- Seats the upper, fixed bearing unit of a lifting screw on the front of a welded steel column.
- Datum: the column plate's front face, at the bearing's centre.
- Screw axis: 58 in front of the plate, parallel to two slide rails whose bars are milled after welding.
- Bearing unit: base 106 wide and 42 high, axis 48 above its base, held by four M10 screws at 85 × 22.
- The column can't be reached from behind.
- Column plate: an upright slot, 14 wide and 36 high, lies behind each side's two screws, 42.5 from the centre, as room for their tips.
- Load: up to 8 kN along the screw, up or down.
- Quantity: 12 a year.

The axis stands 58 mm off the plate and 48 mm off the unit's base, so the finished pad is 10 mm thick. It is sawn from S235 flat bar, 130 × 60 mm. That leaves 12 mm at the sides and 9 mm above and below the unit's base, where the fillet weld runs without touching it.

Welding tilts the pad, so it is faced afterwards in the set-up that mills the rail bars. Screw and rails then run parallel.

The four holes are tapped, since no nut can be held behind. The push acts 48 mm above the pad: 8 × 48 = 384 N m. The unit tips about its edge, 21 mm from the centre, and the far pair of screws takes about 5.5 kN each. An M10 thread 10 mm deep in this steel holds several times that. The holes go in after facing, so their pattern follows the milled face.

The model, in CadQuery:

```python
"""Fixed support pad."""

import cadquery as cq


def grid(xs, ys):
    return [(x, y) for x in xs for y in ys]


def corners(dx, dy, x=0, y=0):
    return grid((x - dx / 2, x + dx / 2), (y - dy / 2, y + dy / 2))


SUPPORT_PAD = (130, 60, 10)
FIXED_BOLTS = corners(85, 22)


result = (
    cq.Workplane("XY")
    .box(*SUPPORT_PAD, centered=(True, True, False))
    .faces(">Z")
    .workplane(origin=(0, 0, 0))
    .pushPoints(FIXED_BOLTS)
    .hole(10)
)
```
